- Carries a spring drive's throw through a gas tank's wall; 3,000 a year. It goes in from outside.
- Places in mm, forward from the wall gland's outer face. All flats are parallel.
- Gland: 20 mm bushes at 0 to -10 and -28 to -38; O-rings at -15 and -23. A loose ring fills -38 to -51.
- Tank crank: -59 to -51, bore 20, flats 14.
- Drive plate holes: 26 at 1 to 4, 12.3 at 66 to 69.
- Free plate: 11 to 16, bore 20. Main crank: 16.5 to 26.5, bore 20, flats 16. Free plate: 27 to 32, bore 16. Free lever in one drive: 37 to 60, bore 12. Cam: 69.5 to 73.5, bore 12, flats 9.5.
- 51 J released over 60°; end float below 0.5.
- SF6 inside, damp air outside.

A joint in the shaft would add play, so one piece runs from the crank in the gas to the cam. It must not rust under the O-rings and must take shocks: age-hardened 17-4PH, turned, with milled flats.

The mean torque is 51 J / 1.05 rad = 49 N m. At the tank crank, taken as a 14 mm round with an 8 mm hole, this gives about 100 MPa, which leaves room for shock.

Diameters fall from 20 to 16 to 12 mm towards the front, so parts slide on in order. Grooves for clips follow the 16 mm journal and the cam. A 24 mm collar stops 0.3 mm from the gland and sets the float.

The rear flats are 0.6 mm shorter than the crank is thick, so a bolt in the M8 thread, with a 24 mm washer that spans the crank's bore, clamps the crank against their shoulders. Ramps of 30° lead the O-rings over those shoulders.

CAD program (FreeCAD, mm):

```python
"""Contact shaft. One piece from the crank in the gas to the detent cam. The crank is bolted against the shoulders of its flats, which leaves the shaft its float in the gland.
Ramps of 30 degrees above the shoulders lead the O-rings on.
z runs forward, and z = 0 lies 4 mm in front of the gland's outer face: the brief's places are z + 4."""

import math
import FreeCAD as App
import Part
from FreeCAD import Vector

SIDES = (-1, 1)


def polar(radius, angle, about=(0, 0)):
    return (about[0] + radius * math.cos(math.radians(angle)), about[1] + radius * math.sin(math.radians(angle)))


PITCH = {3: 0.5, 4: 0.7, 6: 1, 8: 1.25, 10: 1.5, 12: 1.75, 16: 2}
TAP_DRILL = {3: 2.5, 4: 3.3, 6: 5, 8: 6.8, 10: 8.5, 12: 10.2, 16: 14}
TANK_FRONT = 346
CRANK_Y, CRANK_T, CRANK_FLATS, CRANK_SHOULDER, SHAFT_SHORT, SHAFT_FLOAT = 400, 8, 14, 18, 0.6, 0.3
GLAND_OUT = 5
DRIVE_Y = 337
LEVER_T = 5
MAIN_CRANK_T = 10
CAM_T = 4
EARTH_LAYER = 7
MAIN_LAYER = 12.5
SWITCH_LAYER = 23
CAM_LAYER = 65.5
SHAFT_D = 20
SHAFT_FLATS = 16
NOSE_D = 12
NOSE_FLATS = 9.5
HUB_D = 16


def outline(points):
    """A face through points."""
    return Part.Face(Part.makePolygon(points + points[:1]))


def along_x(corners, x0, x1):
    """Extrudes corners (y, z) along x."""
    return outline([Vector(x0, y, z) for y, z in corners]).extrude(Vector(x1 - x0, 0, 0))


def tapped(d, mouth, depth):
    """Blind threads, drilled two pitches deeper."""
    return [Part.makeCylinder(d / 2, depth, Vector(0, 0, mouth)),
            Part.makeCylinder(TAP_DRILL[d] / 2, depth + 2 * PITCH[d], Vector(0, 0, mouth))]


def spun(profile):
    """Revolves corners (radius, z) about z."""
    return outline([Vector(r, 0, z) for r, z in profile]).revolve(Vector(0, 0, 0), Vector(0, 0, 1), 360)


def turned(start, steps, edge=0.5):
    """A stepped round along z with chamfered ends; each step is (diameter, the z at which it ends)."""
    profile, z = [], start
    for d, end in steps:
        profile += [(d / 2, z), (d / 2, end)]
        z = end
    first, last = profile[0][0], profile[-1][0]
    profile = [(first - edge, start), (first, start + edge), *profile[1:-1], (last, z - edge), (last - edge, z)]
    return spun([(0, start), *profile, (0, z)])


def mill_flats(flats, z0, z1):
    return [Part.makeBox(60, 30, z1 - z0, Vector(-30, y, z0)) for y in (flats / 2, -flats / 2 - 30)]


start, collar, clip = DRIVE_Y - CRANK_Y + SHAFT_SHORT, DRIVE_Y - TANK_FRONT + GLAND_OUT + SHAFT_FLOAT, SWITCH_LAYER + LEVER_T + 0.2
cam_clip, end, ramp = CAM_LAYER + CAM_T, CAM_LAYER + CAM_T + 4, (CRANK_SHOULDER / 2, DRIVE_Y - CRANK_Y + CRANK_T)

part = turned(start, [(SHAFT_D, collar), (24, EARTH_LAYER - 0.2), (SHAFT_D, MAIN_LAYER + MAIN_CRANK_T + 0.2), (HUB_D, clip), (12, clip + 1.35), (HUB_D, clip + 3),
                      (NOSE_D, cam_clip), (9, cam_clip + 1.15), (NOSE_D, end)], edge=1.5)
cuts = []
for side in SIDES:
    corners = [(CRANK_FLATS / 2, start), (CRANK_FLATS / 2, ramp[1]), ramp, polar(6, 60, ramp), (SHAFT_D, start)]
    cuts.append(along_x([(side * y, z) for y, z in corners], -SHAFT_D, SHAFT_D))
cuts += mill_flats(SHAFT_FLATS, MAIN_LAYER, MAIN_LAYER + MAIN_CRANK_T + 0.2)
cuts += mill_flats(NOSE_FLATS, CAM_LAYER, end)
cuts += tapped(8, start, 18)
for tool in cuts:
    part = part.cut(tool)

result = part.removeSplitter()
Part.show(result)
```
